A coater's hood is an aluminium sheet 290 wide and 1.9 thick that hangs from two friction hinges at its rear, and two ribs under it must carry the bending, 3 N m each at the hinge end when a hand lifts the front lip. Measured from the cabinet's middle (x), front (y) and bench (z), each rib stands at x 110 under the flat top, which runs from y 71 to 453 and falls 1° toward the front, and meets the upright tail's inner face at y 454.6, where the bend has an inside radius of 1.9; a bar 19 high, centred on z 622, takes the hinge screws and ends against the rib. Below lie a deck at z 602.5 and, at y 172, its upright edge, which reaches x 105 and z 631. The yearly number is 600.

Left to itself the sheet would be too soft: as a cantilever 375 mm long under 6 N m it bends 6000 × 375² / (3 × 70,000 × 166), or 24 mm. I put the metal on edge instead. A rib 3.04 mm thick and 20 high has 2027 mm⁴, so under its 3 N m it bends about 1 mm even without help from the skin, with at most 23 MPa at its rear end, where 16.2 mm of height remain.

At 20 mm it still clears the deck by more than 8 mm, and it passes 3.5 mm beside the deck's upright edge. Bending fades toward the lip, so the last 90 mm taper to 6.

The rear end is cut 1° off square to stand flat against the tail, and its corner is cut off by 3.8 mm to clear the bend. A flat laser-cut blank does all this without folding. 5052 aluminium welds to the hood's sheet, and the rib is powder coated with it.

CAD program (CadQuery, mm):

```python
"""Hood rib. Carries the hood's weight back to the tail, on which the hinges sit.

Drawn upside down: the origin is the sharp inner corner of flat top and tail, at the middle
of the rib's thickness; y runs forward along the top's inner face, and z down from it.
"""

from math import radians, tan
import cadquery as cq

SKIN = 1.9
FALL = 1
RIB_T = 3.04
RIB_H = 20
RIB_L = 375
RIB_TAPER = 90
RIB_TIP = 6

lean, corner = tan(radians(FALL)), 2 * SKIN

result = (
    cq.Workplane("YZ")
    .polyline([
        (corner, 0),
        (RIB_L, 0),
        (RIB_L, RIB_TIP),
        (RIB_L - RIB_TAPER, RIB_H),
        (RIB_H * lean, RIB_H),
        (corner * lean, corner),
    ])
    .close()
    .extrude(RIB_T / 2, both=True)
)
```
